Inside the spindle shaft, a rod must carry the pull of a disc spring stack down to the clamping cone: 3.6 kN while cutting at 24,000 rpm. For a tool change a piston rod pushes its top down 6.5 mm, with up to 9.6 kN. If a holder sticks, 4.8 kN of that reaches the cone.

Heights are upward from the spindle face, clamped:
- Cone: M10 x 1.5 thread up to 44 mm, then a 10.3 mm bore to 59 mm. A lock screw ends at 29 mm.
- Shaft: 10.6 mm bore from 88 to 92 mm, with a 10 x 3 O-ring below it.
- Spring seat: 19 mm room from 92 to 106 mm, then a 14.03 mm bore.
- Discs: 14.2 mm bores, closing by 0.11 mm under load, from 109 to 318 mm.
- Nut: M14 x 1 from 345 to 363 mm.
- Piston rod: face at 371 mm; keep 3 mm of running gap.

With no holder, the rod may rise only 2.5 mm. Cleaning air passes through it to four 1.5 mm jets. 400 a year.

Spring pull, release push and cleaning air all go through one slender bar, 339 mm long. It is turned from 42CrMo4, gun-drilled, induction-hardened and ground. The 3 mm bore has 7.1 mm² of area, the same as the four jets together.

The weakest section is the 8 mm relief above the M10 thread, with 43.2 mm² left round the bore. It sees 3,600 / 43.2 = 83 MPa at every clamping, and 4,800 / 43.2 = 111 MPa in compression if a holder sticks.

The lower shank is 10.2 mm, to suit the O-ring and the cone's bore. Above it the bar is ground to 14 mm as a guide for the discs. That leaves 0.2 mm of play, and still 0.09 mm when their bores close.

Between the two is an 18 mm collar, 4 mm thick, with its top at 103.5 mm. With no holder it rises 2.5 mm and stops against the spring seat. Two flats, 15 mm apart, are cut on it. The M14 x 1 end stands 5 mm above the nut, so the piston rod meets the bar itself.

CAD program (build123d, mm):

```python
"""Drawbar, upright, with its lower end at z = 0. Clamped, that end is 29 mm above the spindle face."""

from collections import namedtuple
from math import dist
from build123d import *

Section = namedtuple("Section", "outside inside")
UP = (Align.CENTER, Align.CENTER, Align.MIN)
FACE_Z = 135  # gauge length of the holder
GUIDE_R = 7
STACK_SEAT = 92
OVERTRAVEL = 2.5  # with no holder in, the drawbar's collar rises to the seat and takes the springs' force off claws and piston rod
SPRING_SEAT_ROOM = 14
DRAWBAR_Z = FACE_Z + 29
DRAWBAR_L = 339
DRAWBAR_BORE = 3
COLLAR_D, COLLAR_T, COLLAR_FLATS, COLLAR_TOP = 18, 4, 15, FACE_Z + STACK_SEAT + SPRING_SEAT_ROOM - OVERTRAVEL - DRAWBAR_Z
DRAWBAR_SHANK, DRAWBAR_GUIDE = [(5.1, 22), (5.1, COLLAR_TOP - COLLAR_T)], [(GUIDE_R, COLLAR_TOP), (GUIDE_R, 306)]
DRAWBAR = Section([(5, 0, 1), (5, 16), (4, 16), (4, 19), *DRAWBAR_SHANK, (COLLAR_D / 2, COLLAR_TOP - COLLAR_T), (COLLAR_D / 2, COLLAR_TOP),
                   *DRAWBAR_GUIDE, (6.3, 306), (6.3, 309), (7, 309), (7, DRAWBAR_L, 0.7)],
                  [(DRAWBAR_BORE / 2, 0), (DRAWBAR_BORE / 2, DRAWBAR_L)])


def chamfered(chain, side):
    """The corners of an outside (side 1) or a bore (side -1), with the chamfers worked in."""
    ends = [(chain[0][0] - side, chain[0][1]), *chain, (chain[-1][0] - side, chain[-1][1])]
    points = []
    for before, (r, z, *size), after in zip(ends, chain, ends[2:]):
        for to_r, to_z, *_ in (before, after) if size else ():
            share = size[0] / dist((r, z), (to_r, to_z))
            points.append((r + (to_r - r) * share, z + (to_z - z) * share))
        if not size:
            points.append((r, z))
    return points


def turned(outside, inside):
    with BuildPart() as body:
        with BuildSketch(Plane.XZ):
            Polygon(*chamfered(outside, 1), *chamfered(inside, -1)[::-1], align=None)
        revolve(axis=Axis.Z)
    return body.part


def flats(across, z, height):
    with Locations((0, 0, z)), PolarLocations(across, 2):
        Box(across, across, height, align=UP, mode=Mode.SUBTRACT)


with BuildPart() as drawbar:
    add(turned(*DRAWBAR))
    flats(COLLAR_FLATS, COLLAR_TOP - COLLAR_T, COLLAR_T)

result = drawbar.part
```
